- Two of these keep a hank of spare tether on the flat lid of a crawler, so that it neither slides off nor springs up.
- The tether is 15 mm thick. The hank is up to 440 wide, and its lower turns lie about four deep.
- Datum: centre of the lid, which measures 740 across and 770 fore and aft.
- Lid bolts at x = ±258, with y = -366, -198 and 366, have 18 mm flanges and take a 13 mm socket.
- Lifting eyes at x = ±86, up to 27 in radius, must stay open to a hook, and the crew must reach the hank by hand from above.
- Load: a hard tug on a caught turn, say 300 N upward.
- Wet, muddy, knocked about. 60 a year.

The hank must be held sideways and from above, yet stay open in the middle. An angle does both: a web beside the hank and a flange over its edge. I fold it from 5 mm S235, one bend, inside radius 5, and weld it to the lid.

The web is 75 high, which leaves 70 under the flange for four turns of 15. Its outer face stands 241 from the centreline. That is 8 clear of the bolt flanges at 258, enough for a thin socket, and still leaves room for a hank 440 wide.

The flange reaches 91 in from the web's outer face. Between the two flanges 300 mm stay open for hands and hooks. A 300 N tug at its edge, carried by 100 mm of length, gives 300 x 86/417 = 62 MPa.

Each rail is 690 long, so it ends short of the bolts at front and rear. Turned end for end, the same piece serves the other side.

The part in build123d (millimetres):

```python
"""Rail, as it stands at x = -241 on the lid. Its origin is on the lid's top, at the web's outer face and half-way along, 10 behind the lid's centre."""

from build123d import *

RAIL_H = 75
RAIL_FLANGE = 91
RAIL_T = 5
RAIL_BEND_R = 5
RAIL_L = 690


def bent_section(plane, inside, thickness, radius):
    """The section of a bent sheet, from the corners of its inner face, clockwise."""
    with BuildSketch(plane) as section:
        with BuildLine():
            FilletPolyline(*inside, radius=radius)
            offset(amount=thickness, side=Side.LEFT)
        make_face()
    return section.sketch


with BuildPart() as rail:
    extrude(bent_section(Plane.XZ, [(RAIL_T, 0), (RAIL_T, RAIL_H - RAIL_T), (RAIL_FLANGE, RAIL_H - RAIL_T)], RAIL_T, RAIL_BEND_R), RAIL_L / 2, both=True)

result = rail.part
```
